- Adds steel behind the two magnets of a small motor, whose can is too thin to return the field alone.
- Can: 64.44 mm bore; its wall gives 147 mm² of steel on each side between the poles.
- Flux: 0.28 mWb on each side; keep the steel below 1.5 T.
- Magnets: two arcs of 120°, 37 mm long, outer radius 31.14 mm, bonded to this part.
- Height, from the can's underside: the bore's corner radius of 4.6 mm ends at 6.9 mm; the brush card begins at 61 mm. Magnets stand from 13.5 to 50.5 mm.
- It goes in from the can's open end.
- The strip-forming machine takes blanks up to 200 mm long.
- 100,000 a year.

The can alone would run at 0.28 mWb / 147 mm² = 1.9 T. To get below 1.5 T I need at least 40 mm² more on each side. Strip of 0.91 mm, 54 mm high, gives 49 mm² and brings the steel to 1.43 T. It also fits the 1.08 mm between can and magnets with room for adhesive.

The ring is cut off galvanised DX51D strip without scrap and wrapped round a mandrel. The blank is 197 mm long, just inside the machine's limit.

I leave the seam open by 2.2 mm. Closing it takes about 0.7 mm off the diameter, so a ring that comes out large can still be squeezed in. As drawn it has 0.24 mm of play for the bond. The seam belongs at the middle of a magnet: the flux parts there to left and right, and none has to cross the slot.

The part in CadQuery (millimetres):

```python
"""Flux ring. It lines the can behind the magnets. Its open seam lets it be squeezed in, and lies at mid-pole, where no flux crosses.
z = 0 is the ring's lower end, 6 mm above the can's underside: the ring is pushed down until the bore's corner radius stops it."""

import cadquery as cq

CAN_R = 34.5
CAN_T = 2.28
CAN_IN = CAN_R - CAN_T
FLUX_RING_L = 54
FLUX_RING_T = 0.91
FLUX_RING_ARC = 356
FLUX_RING_BOND = 0.12  # adhesive between ring and can
FLUX_RING_IN = CAN_IN - FLUX_RING_BOND - FLUX_RING_T

sleeve = (
    cq.Workplane("XZ")
    .moveTo(FLUX_RING_IN, 0)
    .rect(FLUX_RING_T, FLUX_RING_L, centered=False)
    .revolve(FLUX_RING_ARC, (0, 0, 0), (0, 1, 0))
    .rotate((0, 0, 0), (0, 0, 1), -FLUX_RING_ARC / 2)
)

result = sleeve
```
